- Hoop at each end of a robot's body: it holds the end cover and takes the springs' push. 600 a year.
- Datum: ground at mid-robot; x toward this end, z up, mm.
- Cover's inner face, x/z: 149.5/186, 203/141, 203/73, 182/55.5. Its M4 screws, at y ±108.5: on top at x 136.5, mid upper slope, face at z 103, mid lower slope.
- Deck underside z 186; M4 at x 110, y ±108.5. Nuts 8 wide hang from it at x 89, y ±96.
- Side panels: inner faces y ±119; M4 at x 141.5, z 177.5.
- Joins a cross wall at x 93 to 95.5, and a floor at z 55.5 that ends at x 178.
- Spring rib under the top: 14 wide tabs at x 133, y ±40. Two springs push 120 N each; their bolts enter endwise at y ±60, z 174.
- Two suspension lugs, 40 wide at mid-width, are welded to it from below: to the top at x 109.5 to 112, to the upper slope at x 164 to 166.5. Their pivot bolts enter endwise at y ±37, z 123 and 156.
- Behind the cover: upright 46 x 12 plates at y ±80, z 112; controls within y ±70.

Everything here hangs on the cover's inside line, so one strip of sheet follows it from the cross wall's top round to the floor. It is 2.5 mm S235, 229 mm wide, laser-cut and bent four times, with a small tab bent down at each side for the side panels. S235 accepts the 2 mm inside bends, welds readily and takes pressed nuts, twelve in each frame. The nut holes close to the tabs' bends are drilled after bending, so that they stay round.

Two windows, 140 mm wide, leave room for the controls, one round the lower corner and one round the upper. The upper one also lets the suspension's pivot bolts in from the end, and stops short of the lug that is welded to the slope. Two more cut-outs in the upper slope run into the upper window and let the springs' bolts in from the end. Slots 1.5 mm larger than the bumper's plates let those plates bear on the cover itself.

The roof is notched at 6 mm radius round the deck's nuts, and slotted for the spring rib's tabs, which put the rib in place before welding.

The model, in build123d:

```python
"""End frame. Follows the inside of a cover from the bulkhead's top round to the floor, and carries the nuts for the screws of the cover, the deck and the side plates' ends."""

import math
from build123d import *

HEIGHT = 189
BODY_X, BODY_Y = 205, 121
TOP_Z, SHOULDER_Z, CHIN_Z, BELLY_Z = 188, 142, 72, 53
SLOPE = 40  # of the covers, above and below their upright face
PANEL_T = 2
DECK_T = 3
INNER_Y = BODY_Y - PANEL_T
SCREW_Y, DECK_SCREW_X, TOP_SCREW_X, FACE_SCREW_Z = 108.5, 110, 136.5, 103
TAB_SCREW = (141.5, 177.5)
LOAD_HOLE_GRID = (178, 192)
LOAD_NOTCH_R = 6  # the frame's roof is notched round the M4 clinch nuts under the load holes
BAR_Z = 112
POST_Y = 80
BACKING = (46, 12)
BACKING_PLAY = 1.5
AXLE_X = 138
FRAME_T, FRAME_R, TAB_W, TAB_PLAY = 2.5, 2, 14, 0.3
FRAME_Y = INNER_Y - FRAME_T - FRAME_R  # flat width, up to where a side flange begins to bend
FLOOR_Z, FRAME_TOP_Z = BELLY_Z + FRAME_T, TOP_Z - PANEL_T
ROOF_Z = FRAME_TOP_Z - FRAME_T
CLINCH_HOLE = 5.4
CLINCH_EDGE = 6.5
FOOT_X, WINDOW_Y, WINDOW_Z, WINDOW_R = 168, 70, (65, 102, 112, 167), 6
EYE_BOLT_WAY, EYE_BOLT_WAY_Y = (36, 48), 74  # slot in the slope, through which a shock's top bolt goes in
BULKHEAD_X = 93
TOWER_TAB_Y = 40
EYE_GAP = 7.6
EDGE = 0.5
SIDES = (1, -1)


def tan(angle):
    return math.tan(math.radians(angle))


def end_outline(inset, low_z):
    """Corners (x, z) of the body's front end from the top down, taken inset below the outer skin and ending at low_z."""
    top = (BODY_X - (TOP_Z - SHOULDER_Z) / tan(SLOPE) - inset * tan(SLOPE / 2), TOP_Z - inset)
    shoulder = (BODY_X - inset, SHOULDER_Z - inset * tan(45 - SLOPE / 2))
    chin = (BODY_X - inset, CHIN_Z + inset * tan(45 - SLOPE / 2))
    return [top, shoulder, chin, (chin[0] - (chin[1] - low_z) / tan(SLOPE), low_z)]


def cover_screws():
    """Seats of the eight screws on the front cover, z pointing out of it: top strip, slope, face and chin."""
    top, shoulder, chin, low = (Vector(x, 0, z) for x, z in end_outline(0, BELLY_Z))
    seats = [(Vector(TOP_SCREW_X, 0, TOP_Z), 0), ((top + shoulder) / 2, SLOPE), (Vector(BODY_X, 0, FACE_SCREW_Z), 90), ((chin + low) / 2, 180 - SLOPE)]
    return [Location(at + Vector(0, side * SCREW_Y, 0), (0, tilt, 0)) for at, tilt in seats for side in SIDES]


def side_screws(x, z):
    """Seats of a pair of screws on the two side plates."""
    return [Location((x, side * BODY_Y, z), (-90 * side, 0, 0)) for side in SIDES]


def deck_screws():
    return [Location((DECK_SCREW_X, side * SCREW_Y, HEIGHT)) for side in SIDES]


def bar_screws():
    return [Location((BODY_X, side * POST_Y, BAR_Z), (0, 90, 0)) for side in SIDES]


def load_holes():
    return [(sx * LOAD_HOLE_GRID[0] / 2, sy * LOAD_HOLE_GRID[1] / 2) for sx in SIDES for sy in SIDES]


def folded(points, thickness, radius):
    """Section of a folded sheet: one face runs through points, the metal lies to its right, bends have that inner radius."""
    face = [Vector(p) for p in points]
    ways = [(b - a).normalized() for a, b in zip(face, face[1:])]
    before, after = [ways[0], *ways], [*ways, ways[-1]]
    back = [p + Vector((a + b).Y, -(a + b).X) * (thickness / (1 + a.dot(b))) for p, a, b in zip(face, before, after)]
    with BuildSketch() as section:
        with BuildLine():
            Polyline(*face, *back[::-1], close=True)
        make_face()
        for p, q, a, b in zip(face[1:-1], back[1:-1], ways, ways[1:]):
            outside, inside = (p, q) if a.cross(b).Z < 0 else (q, p)
            fillet(section.vertices().sort_by_distance(inside)[0], radius)
            fillet(section.vertices().sort_by_distance(outside)[0], radius + thickness)
    return section.sketch


def channel(half_width, web, edge, thickness, radius):
    """Section of a U, by its outside: the web lies at one height, the flanges' edges at another."""
    points = [(-half_width, edge), (-half_width, web), (half_width, web), (half_width, edge)]
    return folded(points if web > edge else points[::-1], thickness, radius)


with BuildPart() as frame:
    extrude(Plane.XZ * folded([(BULKHEAD_X, FRAME_TOP_Z), *end_outline(PANEL_T, FLOOR_Z), (FOOT_X, FLOOR_Z)], FRAME_T, FRAME_R), amount=FRAME_Y, both=True)
    tabs = channel(INNER_Y, FRAME_TOP_Z, TAB_SCREW[1] - CLINCH_EDGE, FRAME_T, FRAME_R)
    extrude(Plane.YZ.offset(TAB_SCREW[0]) * tabs, amount=CLINCH_EDGE - EDGE, both=True)
    top, shoulder, chin, low = (Vector(x, 0, z) for x, z in end_outline(PANEL_T, FLOOR_Z))
    for corner, far, z, tilt in zip((chin, chin, shoulder, shoulder), (low, shoulder, chin, top), WINDOW_Z, (180 - SLOPE, 90, 90, SLOPE)):
        with BuildSketch(Plane(Location(corner, (0, tilt, 0)))):  # a window round the chin for the switch and socket, one round the shoulder for the stop button and the pivot bolts
            RectangleRounded(2 * (far - corner).length * (z - corner.Z) / (far.Z - corner.Z), 2 * WINDOW_Y, WINDOW_R)
        extrude(amount=-2 * FRAME_T, mode=Mode.SUBTRACT)
    way = shoulder + (top - shoulder) * (WINDOW_Z[-1] + WINDOW_R / 2 - shoulder.Z) / (top.Z - shoulder.Z)
    with BuildSketch(Plane(Location(way, (0, SLOPE, 0)))):
        with GridLocations(0, 2 * EYE_BOLT_WAY_Y, 1, 2):
            RectangleRounded(*EYE_BOLT_WAY, WINDOW_R)
    extrude(amount=-2 * FRAME_T, mode=Mode.SUBTRACT)
    with BuildSketch(Plane.XY.offset(ROOF_Z)):
        with Locations(*load_holes()):
            Circle(LOAD_NOTCH_R)
        with Locations(*[(AXLE_X - (EYE_GAP + FRAME_T) / 2, side * TOWER_TAB_Y) for side in SIDES]):
            Rectangle(FRAME_T + TAB_PLAY, TAB_W + TAB_PLAY)
    extrude(amount=FRAME_T, mode=Mode.SUBTRACT)
    with Locations(*cover_screws(), *deck_screws(), *side_screws(*TAB_SCREW)):
        Hole(CLINCH_HOLE / 2, DECK_T + FRAME_T)
    with BuildSketch(*[Plane(seat) for seat in bar_screws()]):  # the bumper's backing plates pass through
        SlotOverall(*[size + BACKING_PLAY for size in BACKING])
    extrude(amount=-2 * FRAME_T, mode=Mode.SUBTRACT)

result = frame.part
```
